Each of a mower's two wheel drives is screwed to the side of a sealed plastic tub. This part closes the joint round the opening against rain and wet grass.

- The tub's face is a flat ring, 48 mm inside and 55.7 mm outside.
- The drive's flange is flat and carries a round pilot, 47.8 mm across, that enters the opening.
- Four screws stand on a 48 mm square round the same centre. Their bosses, 8.5 mm across, stop the flange 1.2 mm from the tub's face.
- The joint doesn't move, but it must stay tight for years without retightening, outdoors, with some grease about.
- 60,000 a year.

With the gap held at 1.2 mm by the bosses, only the thickness and the rubber are left to choose. A 1.5 mm sheet is squeezed by 0.3 mm, or 20%. That is enough for a static splash seal, and the bosses prevent anyone from crushing it with a screwdriver.

EPDM stands weather and keeps its spring under constant squeeze. It dislikes mineral grease, so the drive should be greased sparingly on this side.

The ring is 48 mm inside, so the 47.8 mm pilot centres it during assembly, and 55.6 mm outside, which covers the tub's face and clears the screw bosses by 1.9 mm. It needs no holes for the screws. Two plain circles are cut from sheet with a steel-rule die.

CAD program (build123d, mm):

```python
"""Carrier gasket."""

import math
from functools import cache
from build123d import *

DRAFT = 1
COLLAR_BORE = 48
GASKET = 1.5
UP = (Align.CENTER, Align.CENTER, Align.MIN)
CUTS = Mode.SUBTRACT


def tan(degrees):
    return math.tan(math.radians(degrees))


def post(d, z0, z1, draft=DRAFT, mode=Mode.ADD):
    """A round boss or hole, d across at z0, that narrows by its draft toward z1."""
    radii = (d / 2, d / 2 - abs(z1 - z0) * tan(draft))[:: 1 if z1 > z0 else -1]
    with Locations((0, 0, min(z0, z1))):
        Cone(*radii, abs(z1 - z0), align=UP, mode=mode) if draft else Cylinder(d / 2, abs(z1 - z0), align=UP, mode=mode)


def bore(d, z0, z1):
    post(d, z0, z1, 0, CUTS)


@cache
def make_carrier_gasket():
    with BuildPart() as gasket:
        post(COLLAR_BORE + 7.6, 0, GASKET, 0)
        bore(COLLAR_BORE, 0, GASKET)
    return gasket.part


result = make_carrier_gasket()
```
